Design the gas inlet of an oxygen flow controller. It joins the customer's line to a block and carries a mesh screen that clogs and must come out at overhaul.

Distances run from the block's end face.
- Line side: 1/4 inch male face seal, 9/16-18 UNF, bead top 23.9 mm out. Bead on a 7.85 mm circle, 0.4 mm proud; from its top, nose 12.2 mm in diameter to 4.8 mm, thread to 12.8 mm. The line's bore is 4.6 mm.
- Block side: 9/16-18 UNF thread, 11.2 mm deep. An O-ring 14 x 1.5 lies in a recess 17.5 mm wide and 1.15 mm deep, which this part must close.
- A flow divider begins 11.9 mm inside the block.
- Screen: 10.4 mm disc, 0.3 mm thick.
- The mounting panel lies 12.7 mm below the axis.
- Oxygen, 1 MPa, 5 to 50 °C.
- 2,000 a year.

The screen has to come out, so this fitting unscrews and takes the screen with it. The disc is welded into a recess 10.5 mm wide and 0.3 mm deep at the inner end. Ahead of it the 4.6 mm bore opens to 9 mm for 2.7 mm, which spreads the gas over more of the mesh.

The hexagon is 19.05 mm across flats. A 17 mm one would leave the 17.5 mm O-ring recess open at its flats. A 22.2 mm one would reach 12.8 mm from the axis at its corners and strike the panel. This one reaches 11 mm.

The stud enters the block by 11.7 mm and stops 0.2 mm short of the flow divider, so the hexagon seats on the block first. A 12.2 mm relief behind the hexagon lets the thread run out and leaves room for the O-ring.

The part is turned from 316L hexagon bar, which suits oxygen and needs no milling for the flats. The bead is cut last, so later clamping can't mark it.

The part in CadQuery (millimetres):

```python
"""Inlet fitting. The origin is the top of the bead, with z pointing out to the line; the block's end face lies at z = -23.9."""

import math

import cadquery as cq

UNF_9_16 = (14.29, 1.411, 12.9)
EDGE = 0.3
BLOCK_L = 76.2
OVER_BEADS = 124
PORT_D, BEAD_D, BEAD_H, BEAD_W = 4.6, 7.85, 0.4, 2
BEAD_R = BEAD_H / 2 + BEAD_W**2 / (8 * BEAD_H)
NOSE_D, NOSE_L, THREAD_END = 12.2, 4.8, 12.8
HEX_AF = 19.05
HEX_START = 15.7
FITTING_L = (OVER_BEADS - BLOCK_L) / 2
STUD_RELIEF, STUD_THREAD, STUD_L = 2.4, 9, 11.7  # the inlet's end in the block
DIFFUSER_D, DIFFUSER_DEPTH = 9, 3  # spreads the gas over the screen
SCREEN_RECESS = 10.5
SCREEN_T = 0.3
FACE_SEAL = [(NOSE_D - 1, -BEAD_H), (NOSE_D, -BEAD_H - 0.5), (NOSE_D, -NOSE_L), (UNF_9_16[0], -NOSE_L - 0.6),
             (UNF_9_16[0], 1.1 - THREAD_END), (NOSE_D, -THREAD_END)]
INLET = [*FACE_SEAL, (NOSE_D, -HEX_START), (HEX_AF - 0.5, -HEX_START), (HEX_AF + 3.5, -HEX_START - 1.1)]
INLET_STUD = [(d, -FITTING_L - z) for d, z in [
    (HEX_AF + 3.5, 0), (NOSE_D, 0), (NOSE_D, STUD_RELIEF - 0.6), (UNF_9_16[0], STUD_RELIEF + 0.5), (UNF_9_16[0], STUD_THREAD - 0.6),
    (NOSE_D, STUD_THREAD), (NOSE_D, STUD_L - EDGE), (NOSE_D - 2 * EDGE, STUD_L)]]


def half_section(outline, bore=0):
    """The section between an outline and its bore, to be revolved about z."""
    points = [(bore, outline[0][1]), *outline, (bore, outline[-1][1])]
    return cq.Workplane("XZ").polyline([(d / 2, z) for d, z in points]).close()


bead = (
    cq.Workplane("XZ")
    .moveTo(BEAD_D / 2, -BEAD_R)
    .circle(BEAD_R)
    .revolve(360, (0, 0), (0, 1))
)
hexagon = (
    cq.Workplane("XY")
    .polygon(6, HEX_AF / math.cos(math.pi / 6))
    .extrude(-FITTING_L - STUD_L)
)

fitting = (
    half_section(INLET + INLET_STUD, PORT_D)
    .revolve(360, (0, 0), (0, 1))
    .intersect(hexagon)
    .union(bead)
)

stud_end = cq.Workplane("XY", origin=(0, 0, -FITTING_L - STUD_L))
fitting = (
    fitting
    .cut(stud_end.circle(DIFFUSER_D / 2).extrude(DIFFUSER_DEPTH))
    .cut(stud_end.circle(SCREEN_RECESS / 2).extrude(SCREEN_T))
)

result = fitting
```
